Two toothed-belt pulleys sit one above the other on the bend axis of a robot's wrist, and the upper one's shaft needs a bearing between them so that its belt, pulling rearward with about 380 N, does not load the drive below. Heights count from the wrist's roll axis: a hub flange 88 mm across ends at 68 mm and carries a spigot of 65.94 mm up to 70 mm; the lower pulley fills 72 to 85 mm, its belt's back runs at 30 mm radius and leaves rearward, and its 42 mm bore is open above 79 mm. The upper pulley's rim begins at 90 mm and its hub rests at 89 mm on the inner ring of the bearing, which is 15 × 32 × 9 mm; the room is dry, and 1,500 are needed a year. The hub's flange is 4 mm thick and lies on the fork, which has four M5 threads for the bracket, 10 mm deep, under clearance holes in the flange: on a 77 mm circle, at 30° and 90° to each side of straight ahead.

Only 5 mm is free between the pulleys, and the bearing is 9 mm wide. It has to sink into the lower pulley's open bore.

The bracket is a half-open cap, milled from 6061-T6 plate. Its top is 3 mm thick, from 86 to 89 mm, with 1 mm of air to each pulley. A 40 mm boss hangs from it down to 80 mm, inside the 42 mm bore, and holds the bearing from 80 to 89 mm.

The wall stands on the hub's flange between 33 and 44 mm radius, 3 mm outside the belt's back. It is cut away from 8 mm behind the axis, where the belt leaves. The same 66 mm bore fits over the spigot and centres the bracket; it is cut in one set-up with the bearing's seat, so the two are concentric.

Four M5 screws at the front and sides run down through the wall and the hub's flange into the fork, and take the belt's pull there directly.

The part in CadQuery (millimetres):

```python
"""Pivot bracket. Reaches over the lower pulley, between the two belts, and takes the upper belt's pull straight into the fork."""

import math
import cadquery as cq

CLEARANCE = {3: 3.4, 4: 4.5, 5: 5.5, 6: 6.6, 8: 9, 10: 11, 12: 13.5, 20: 22}
BEARINGS = {"6002": (15, 32, 9), "6002RS": (15, 32, 9), "6202RS": (15, 35, 11), "3202RS": (15, 35, 15.9), "6905": (25, 42, 9), "6905RS": (25, 42, 9),
            "6906RS": (30, 47, 9), "6807RS": (35, 47, 7), "6907RS": (35, 55, 10), "6813RS": (65, 85, 10)}  # RS: sealed and greased; the others run in oil
TIGHT = 0.0055  # on the radius of a bearing's seat: k5 on shafts, N7 in housings
HOUSED = {size: outside - 2 * TIGHT for size, (_, outside, _) in BEARINGS.items()}
LEAD = 0.6  # lead-in chamfer


def polar(radius, angle):
    return radius * math.cos(math.radians(angle)), radius * math.sin(math.radians(angle))


def ring(circle, count, start=0):
    return [polar(circle / 2, start + 360 * k / count) for k in range(count)]


CHEEK_FLOOR = 64
PINION_PILOT = 66
CARRIER_FLANGE = 88
BELT_WIDTH = 15
BELT_PLAY = 1
PULLEY_FLANGE = 1
BELT_5_Z = 99
UPPER_DECK = BELT_5_Z - (BELT_WIDTH + BELT_PLAY) / 2 - PULLEY_FLANGE - 1  # each pulley stands right on a bearing
HUB_HOLES, HUB_GRIP = ring(77, 6, -90), 4
BRACKET_SCREWS, SCREW_D, SCREW_GRIP = HUB_HOLES[:4], 5, 22  # through bracket and hub

PIVOT_BEARING_Z = UPPER_DECK - BEARINGS["6002RS"][2]
BRACKET_FOOT = CHEEK_FLOOR + HUB_GRIP
BRACKET_PLATE, BRACKET_BOSS, BRACKET_BACK, BRACKET_LEGS = 3, 40, -24, -8  # the plate and the wall under it end at those x

under = UPPER_DECK - BRACKET_PLATE
corner = math.sqrt((CARRIER_FLANGE / 2) ** 2 - BRACKET_BACK ** 2)
foot = cq.Workplane("XY", origin=(0, 0, BRACKET_FOOT))

bracket = (
    foot.moveTo(BRACKET_BACK, -corner)
    .threePointArc((CARRIER_FLANGE / 2, 0), (BRACKET_BACK, corner))
    .close()
    .extrude(UPPER_DECK - BRACKET_FOOT)
    .edges("|Z")
    .fillet(6)
)
bracket = bracket.cut(foot.circle(PINION_PILOT / 2).extrude(under - BRACKET_FOOT))
bracket = bracket.cut(
    cq.Workplane("XY", origin=(BRACKET_BACK, -50, BRACKET_FOOT))
    .box(BRACKET_LEGS - BRACKET_BACK, 100, under - BRACKET_FOOT, centered=False)
)
bracket = bracket.union(
    cq.Workplane("XY", origin=(0, 0, PIVOT_BEARING_Z)).circle(BRACKET_BOSS / 2).extrude(under - PIVOT_BEARING_Z)
)
bracket = (
    bracket.faces(">Z").workplane(origin=(0, 0, UPPER_DECK))
    .hole(HOUSED["6002RS"])
    .faces(">Z").edges(cq.selectors.NearestToPointSelector((0, 0, UPPER_DECK)))
    .chamfer(LEAD)
)
bracket = (
    bracket.faces(">Z").workplane(origin=(0, 0, UPPER_DECK))
    .pushPoints(BRACKET_SCREWS)
    .cboreHole(CLEARANCE[SCREW_D], 9, UPPER_DECK - CHEEK_FLOOR - SCREW_GRIP)
)

result = bracket
```
